A wooden grip wedges onto this arm, and the arm turns the shaft of a hand pump. Distances are from the shaft axis.

- Shaft: 17 mm square with its corners on Ø22, 33 mm long, rising from a shoulder with a 0.76 mm root radius; M12 stud above, with a 24 mm washer and nut that must clamp the lever and not the shaft
- The user picks any of four directions
- Grip: its mouth belongs at 71 mm. The socket tapers 1:12 from Ø24.75 to Ø17 over 93 mm, then runs on at Ø17 until 135 mm from the mouth. Leave room to drive the grip further on.
- The hand pulls 380 mm out
- Torque 92 N m at a hard pull, reversing at every stroke
- A gland nut lies 27 mm below
- Outdoors; 3,000 a year

Reversing pulls and blows from a mallet rule out grey iron, so the lever is sand-cast in ductile iron GJS-500-7, parted in the arm's middle plane.

The arm has a cross section. The crests of its four ribs lie on the socket's 1:12 cone, so it wedges without being machined. It ends at 196 mm, 10 mm short of the socket's end, which leaves room for driving on.

Bending is worst at the grip's mouth. There 92 N m at the shaft leaves 75 N m, and a section modulus of about 800 mm³ gives 94 MPa. The ribs are about 8 mm thick at that point.

The hub is Ø30 and 34 mm high, 1 mm more than the square, so the nut clamps it. The hole is broached to 17.05 mm after a Ø17.5 pilot. A 0.8 mm chamfer underneath clears the shaft's root radius.

The model, in FreeCAD:

```python
"""Lever."""

import math
import FreeCAD as App
import Part
from FreeCAD import Vector

draft = 1.5  # degrees, on cast faces
square = 17
square_play = 0.05
square_corner = 1.5
square_lead = 0.8
pilot_d = 17.5
boss_d, boss_h = 30, 34
arm = [(0, 28, 9), (38, 27.5, 8.5), (194, 14.5, 6), (196, 11.5, 4.5)]  # place, width across the ribs, their thickness


def turned(points):
    """A solid of revolution about z through (radius, z) points."""
    outline = [Vector(radius, 0, z) for radius, z in points]
    face = Part.Face(Part.makePolygon(outline + outline[:1]))
    return face.revolve(Vector(0, 0, 0), Vector(0, 0, 1), 360)


def polar(radius, angle):
    """The point at a radius and an angle in degrees."""
    return Vector(0, radius * math.cos(math.radians(angle)), radius * math.sin(math.radians(angle)))


def edges_within(shape, box):
    """The edges that lie wholly inside a box."""
    return [edge for edge in shape.Edges if box.isInside(edge.BoundBox)]


def arm_section(x, width, rib):
    """Four drafted ribs with their crests on a circle, all corners rounded."""
    slope = math.radians(draft)
    crest = width / 2
    root = rib / 2 / (1 + math.tan(slope)) * math.sqrt(2)
    crest_r = 1
    root_r = width / 7
    # half the angle that a crest spans between its rounded corners
    span = math.degrees(math.asin((rib / 2 * math.cos(slope) - crest_r) / (crest - crest_r))) - draft
    # halfway round a crest corner
    middle = (span + 90 - draft) / 2

    place = Vector(x, 0, 0)
    edges = []
    for turn in (0, 90, 180, 270):
        # centres of the roundings from this rib to the next
        corner = place + polar(crest - crest_r, turn + span)
        hollow = place + polar(root + root_r / math.sin(math.radians(45 + draft)), turn + 45)
        next_corner = place + polar(crest - crest_r, turn + 90 - span)

        crest_start = place + polar(crest, turn - span)
        crest_end = place + polar(crest, turn + span)
        flank_top = corner + polar(crest_r, turn + 90 - draft)
        flank_foot = hollow + polar(root_r, turn - 90 - draft)
        next_foot = hollow + polar(root_r, turn + 180 + draft)
        next_top = next_corner + polar(crest_r, turn + draft)
        next_crest = place + polar(crest, turn + 90 - span)

        edges += [
            Part.Arc(crest_start, place + polar(crest, turn), crest_end).toShape(),
            Part.Arc(crest_end, corner + polar(crest_r, turn + middle), flank_top).toShape(),
            Part.LineSegment(flank_top, flank_foot).toShape(),
            Part.Arc(flank_foot, hollow + polar(root_r, turn + 225), next_foot).toShape(),
            Part.LineSegment(next_foot, next_top).toShape(),
            Part.Arc(next_top, next_corner + polar(crest_r, turn + 90 - middle), next_crest).toShape(),
        ]
    return Part.Wire(edges)


def lever_casting(stock=0):
    """Arm along x, parted on z = 0. The crests of its four ribs lie on the cone of the grip's socket."""
    half = boss_h / 2 + stock
    end = boss_d / 2 - half * math.tan(math.radians(draft))
    ribs = Part.makeLoft([arm_section(*place) for place in arm], True, True)
    boss = turned([(0, -half), (end, -half), (boss_d / 2, 0), (end, half), (0, half)])
    casting = ribs.fuse(boss)
    # the seam where the arm runs into the boss
    seam = App.BoundBox(0, -boss_d, -half + 1, boss_d / 2 + 5, boss_d, half - 1)
    return casting.makeFillet(2.5, edges_within(casting, seam))


# Ductile iron of grade GJS-500-7
side = square + square_play
square_hole = Part.makeBox(side, side, 2 * boss_h, Vector(-side / 2, -side / 2, -boss_h))
square_hole = square_hole.makeFillet(
    square_corner, [edge for edge in square_hole.Edges if edge.BoundBox.ZLength > boss_h]
)
mouth = App.BoundBox(-10, -10, -boss_h, 10, 10, 0)

# the cylinder's seam line is turned into a corner of the square, clear of the metal
pilot = Part.makeCylinder(pilot_d / 2, 2 * boss_h, Vector(0, 0, -boss_h))
pilot.rotate(Vector(0, 0, 0), Vector(0, 0, 1), 45)

lever = lever_casting().cut(square_hole)
lever = lever.makeChamfer(square_lead, edges_within(lever, mouth))
result = lever.cut(pilot)
Part.show(result)
```
